The thin plastic cowling of a helicopter needs a fixed point near its lower rear edge on the right. The stay stands on a 25 mm aluminium tube that runs fore and aft, and slides on from the tube's end. From the tube's axis, the outer face of the 2.1 mm thick cowling lies about 65 mm inboard and 55 mm up, and looks outward and some 30° downward. An M4 screw comes through it square from outside and is undone at every service. The frame's wall is 121 mm inboard. Gusts load the point with about 80 N. One is fitted per aircraft, 100 a year.

The cowling's face is tilted in two directions, which would mean several set-ups on a mill. Printed in PA12 powder, the stay costs no extra work for its angles and needs no mould for 100 a year.

A 14 mm wide arm leaves the tube's ring and turns up into a post that stands inboard of the cowling. From there a 10 mm boss runs out and meets the shell square, so the screw pulls without bending it. The post is 13 × 14 mm. With 80 N acting 36 mm above its foot, it sees about 7 MPa.

Nylon threads would wear with repeated opening, so the boss has a 5 mm hole for an M4 insert. The ring is bored to 25.3 mm to slide freely. A second boss under it takes a tapping screw that bears on the tube and locks the stay.

The model, in build123d:

```python
"""Rear right stay."""

import math
from functools import cache
from build123d import *

X = Vector(1, 0, 0)
Y = Vector(0, 1, 0)
O = Vector(0, 0, 0)
POD_WALL = 2.1
NOSE = (-884, 532)  # top of the blunt nose
NOSE_LEAN, NOSE_DRAFT = 0.68, 0.08
NOSE_FACE = [(0, 528), (12, 527), (22, 524), (31, 519), (38, 511), (43, 500), (48, 486), (52, 470), (55, 452), (55, 435), (52, 412)]
POD_ROWS = [
    (-878, [(0, 540), (15, 539), (28, 536, -877), (40, 530, -874), (50, 520, -868), (57, 506, -859), (63, 490, -848), (68, 472, -836), (71, 452, -822), (70, 435, -811), (65, 412, -796)]),
    (-790, [(0, 593), (25, 591), (45, 585), (66, 575), (86, 558), (98, 536), (104, 512, -785), (106, 486, -780), (103, 462, -775), (96, 442, -770), (84, 412, -760)]),
    (-667, [(0, 646), (35, 643), (62, 636), (92, 624), (122, 602), (146, 570), (157, 535), (157, 502), (152, 472), (138, 448), (116, 412)]),
    (-560, [(0, 686), (40, 683), (72, 676), (108, 664), (145, 638), (178, 598), (198, 548), (196, 510), (191, 472), (163, 448), (136, 412)]),
    (-461, [(0, 721), (42, 717), (80, 705), (120, 695), (156, 670), (186, 642), (235, 586), (232, 528), (228, 470), (172, 449), (148, 412)]),
    (-373, [(0, 761), (45, 754), (88, 729), (132, 720), (164, 696), (190, 678), (268, 617), (264, 545), (260, 473), (177, 451), (155, 412)]),
    (-283, [(0, 797), (50, 790), (96, 749), (140, 739), (170, 716), (193, 704), (300, 646), (296, 560, -292), (289, 477, -300), (180, 452, -300), (159, 412, -300)]),
    (-228, [(0, 809), (55, 802), (101, 759), (144, 746), (176, 721), (201, 694), (304, 616, -234), (300, 548, -239), (292, 480, -256), (181, 453, -256), (160, 412, -256)]),
    (-188, [(0, 815), (59, 809), (104, 765), (146, 750), (180, 725), (208, 684), (224, 628), (210, 555, -200), (190, 484, -222), (176, 453, -225), (161, 412, -222)]),
    (-90, [(0, 828), (70, 822), (110, 775), (150, 759), (183, 733), (211, 688), (225, 636), (202, 540), (180, 468), (173, 448), (161, 412)]),
    (10, [(0, 835), (76, 829), (112, 778), (152, 762), (184, 732), (210, 690), (224, 642), (187, 488), (178, 456), (171, 442), (161, 412)]),
    (70, [(0, 836), (66, 829), (110, 776), (152, 759), (184, 725), (208, 685), (222, 642), (188, 500), (185, 460), (169, 441), (160, 412)]),
    (125, [(0, 796), (60, 792), (108, 768), (152, 754), (184, 715), (205, 678), (219, 641), (190, 518), (190, 464), (167, 440), (158, 412)]),
    (225, [(0, 784), (62, 779), (107, 759), (153, 741), (182, 695), (198, 664), (209, 634), (191, 550), (198, 472), (161, 440), (153, 412)]),
    (330, [(0, 772), (62, 767), (104, 748), (153, 722), (177, 672), (187, 648), (193, 622), (182, 573), (204, 482), (153, 440), (146, 412)]),
    (415, [(0, 760, 430), (58, 755, 425), (95, 738), (145, 700, 410), (163, 658, 410), (170, 634), (174, 610, 425), (162, 584, 450), (207, 488, 395), (146, 443, 410), (140, 412, 410)]),
    (465, [(0, 747, 538), (45, 742, 508), (78, 730, 468), (118, 694, 450), (140, 650), (143, 622, 500), (142, 600, 540), (136, 582, 578), (209, 491, 438), (139, 446, 480), (133, 412, 468)]),
    (520, [(0, 688, 540), (35, 683, 528), (62, 672, 516), (88, 652, 514), (110, 628, 526), (118, 607, 554), (121, 590, 580), (124, 570, 594), (134, 490, 536), (132, 448, 506), (130, 412, 488)]),
    (590, [(0, 644), (30, 641, 587), (55, 634, 584), (78, 622, 584), (95, 608), (106, 594, 602), (113, 580, 614), (118, 562, 622), (130, 490, 580), (130, 448, 550), (128, 412, 530)]),
    (660, [(0, 624), (27, 622), (51, 616), (72, 606), (88, 594), (100, 581, 664), (108, 567, 670), (114, 551, 672), (126, 490, 650), (127, 448, 630), (125, 412, 615)]),
    (700, [(0, 616), (26, 614), (50, 608), (70, 598), (86, 586), (98, 573), (106, 559), (112, 544), (124, 490), (126, 448, 690), (124, 412, 680)]),
    (740, [(0, 608), (25, 606), (49, 600), (68, 590), (84, 578), (96, 565), (104, 551), (110, 537), (122, 490), (125, 448), (123, 412)])]
POD_CREASES = {1: 22, 3: 16, 6: 18, 7: 20, 8: 16}  # points of a row that are creases, and the width of each blend
POD_STEPS = {7: 30, 8: 22, 9: 20, 17: 16}  # the same for rows: the back of the cheek and of the scoop
POD_DISHES = [((-728, 552), (-470, 588), 14, 8), ((-155, 682), (-100, 684), 14, 8)]  # hollows round the nose slot and the small vent: the ends (x, z) of each, half its width, its depth
DISH_BLEND = 18
TUBE = 25
RAIL_Y = 227
RAIL_Z = 384
HANGER_RING = 33
STAYS, STAY_WIDE, STAY_Z, STAY_INSERT = {"front": -165, "rear": 255}, 14, 439, 6
STAY_BOSS = Vector(0, -11, -19)  # the seat of the screw that bears on the rail


def sin(a):
    return math.sin(math.radians(a))


def cos(a):
    return math.cos(math.radians(a))


def polar(r, a, z=0):
    return Vector(r * cos(a), r * sin(a), z)


def hull(*discs):
    """The outline of a band drawn anticlockwise round discs (u, v, diameter); it passes behind a disc of negative diameter."""
    rims = [(Vector(u, v), d / 2) for u, v, d in discs]
    leave = [math.degrees(math.atan2((b - a).Y, (b - a).X) - math.acos((r - s) / (b - a).length)) for (a, r), (b, s) in zip(rims, rims[1:] + rims[:1])]
    edges = []
    for k, ((a, r), (b, s)) in enumerate(zip(rims, rims[1:] + rims[:1])):
        wrap = (leave[k] - leave[k - 1]) % 360 - 360 * (r < 0)
        if r:
            edges.append(Edge.make_three_point_arc(*(a + polar(r, leave[k - 1] + wrap * t) for t in (0, 0.5, 1))))
        edges.append(Edge.make_line(a + polar(r, leave[k]), b + polar(s, leave[k])))
    return Face(Wire(edges))


def pad(sketch, along, start, end, mode=Mode.ADD):
    """Extrudes a sketch along X (drawn as y, z), Y (drawn as x, z) or Z (drawn as x, y)."""
    plane = Plane.YZ if along == X else Plane.XZ if along == Y else Plane.XY
    extrude(Pos(along * start) * (plane * sketch), amount=abs(end - start), dir=along * math.copysign(1, end - start), mode=mode)


def drill(d, spots, way, depth):
    add([Solid.make_cylinder(d / 2, depth, Plane(Vector(p), z_dir=way)) for p in spots], mode=Mode.SUBTRACT)


def blended(line, creases):
    """A control polygon with a point added on each side of every crease, which keeps its blend short."""
    out = []
    for k, p in enumerate(line):
        beside = [p + (q - p) * min(creases[k] / (q - p).length, 0.35) for q in (line[k - 1], line[k + 1])] if k in creases else []
        out += beside[:1] + [p] + beside[1:]
    return out


def smoothed(line, count):
    """Points along the quadratic spline of a control polygon, count to each span."""
    ends = [line[0], *((a + b) / 2 for a, b in zip(line[1:-2], line[2:-1])), line[-1]]
    return [a * (1 - t) ** 2 + p * 2 * t * (1 - t) + b * t * t for a, p, b in zip(ends, line[1:], ends[1:]) for t in (k / count for k in range(count))] + [line[-1]]


def nose_x(y, z):
    return NOSE[0] + NOSE_LEAN * (NOSE[1] - z) + NOSE_DRAFT * y


def dished(p):
    """A point of the skin, pressed in where it lies in a hollow."""
    share = lambda t: min(max(t, 0), 1)
    for *ends, half, deep in POD_DISHES:
        a, b = (Vector(x, p.Y, z) for x, z in ends)
        off = (a + (b - a) * share((p - a).dot(b - a) / (b - a).dot(b - a)) - p).length
        p -= Y * (deep * (1 + cos(180 * share((off - half) / DISH_BLEND))) / 2)
    return p


@cache
def pod_net(wall):
    """The right half's sections as control points, wall inside the skin."""
    rows = [[Vector(nose_x(y, z), y, z) for y, z in NOSE_FACE]] + [[Vector(p[2] if len(p) > 2 else x, *p[:2]) for p in row] for x, row in POD_ROWS]
    net = list(zip(*(map(dished, smoothed(blended(line, POD_STEPS), 3)) for line in zip(*(blended(row, POD_CREASES) for row in rows)))))
    if not wall:
        return net
    inner = []
    for i, row in enumerate(net):
        inner.append([])
        for j, p in enumerate(row):
            alongs = [(net[k + 1][j] - net[k][j]).normalized() for k in (i - 1, i) if 0 <= k < len(net) - 1]
            acrosses = [(row[k + 1] - row[k]).normalized() for k in (j - 1, j) if 0 <= k < len(row) - 1]
            mean = (alongs[0] + alongs[-1]).cross(acrosses[0] + acrosses[-1]).normalized()
            lean = sum(mean.dot(a.cross(b).normalized()) for a in alongs for b in acrosses) / len(alongs) / len(acrosses)
            inward = mean if j else Vector(mean.X, 0, mean.Z) / (1 - mean.Y ** 2)  # the seam stays in its plane
            q = p - inward * (wall / math.sqrt(lean))
            inner[-1].append(Vector(q.X if i < len(net) - 1 else p.X, q.Y, q.Z))
    lid = wall * math.hypot(1, NOSE_LEAN)
    clear = lambda p: p.X - nose_x(p.Y, p.Z) - lid
    inner[0] = [p + (q - p) * (clear(p) / (clear(p) - clear(q))) for p, q in zip(inner[0], inner[1])]
    return inner


def pod_rows(wall, past):
    """With past the sections run on beyond the seam, as the forming plug does."""
    return [[a + (a - b) * (past / b.Y), b, *rest] for a, b, *rest in pod_net(wall)]


@cache
def pod_skin(wall, past=0):
    return Shell.make_loft([Wire([Edge.make_bspline(row, [0, 0, *range(len(row) - 1), len(row) - 2, len(row) - 2], 2)]) for row in pod_rows(wall, past)]).face()


def pod_spot(start, way, wall=0):
    """Where a line from outside meets the right half's skin, or its inside, and the outward normal there."""
    spot, normal = min(pod_skin(wall).find_intersection_points(Axis(start, way)), key=lambda hit: (hit[0] - Vector(start)).length)
    return spot, normal if normal.dot(way) < 0 else -normal


def stay_spot(end, side=1):
    return [Vector(p.X, side * p.Y, p.Z) for p in pod_spot((STAYS[end], 400, STAY_Z), -Y)]


def pod_stay(end, side):
    """Rises from the rail, about whose axis it is drawn, to the inside of the pod's skirt."""
    spot, out = stay_spot(end)
    tip = spot - out * POD_WALL - Vector(STAYS[end], RAIL_Y, RAIL_Z)
    knee = tip - out * 15
    with BuildPart() as stay:
        pad(hull((0, 0, HANGER_RING + 1), (knee.Y, 28, 14)), X, -STAY_WIDE / 2, STAY_WIDE / 2)
        pad(hull((knee.Y, 28, 13), (knee.Y, knee.Z, 13)), X, -STAY_WIDE / 2, STAY_WIDE / 2)
        add(Solid.make_cylinder(5, 15, Plane(knee, z_dir=out)))
        add(Solid.make_cylinder(4.5, STAY_BOSS.length, Plane(O, z_dir=STAY_BOSS)))
        drill(TUBE + 0.3, [X * -STAY_WIDE / 2], X, STAY_WIDE)
        drill(5, [tip], -out, STAY_INSERT + 2)
        drill(2.7, [O], STAY_BOSS, STAY_BOSS.length)
    return stay.part if side > 0 else mirror(stay.part, Plane.XZ)


@cache
def make_rear_right_stay():
    return pod_stay("rear", 1)


result = make_rear_right_stay()
```
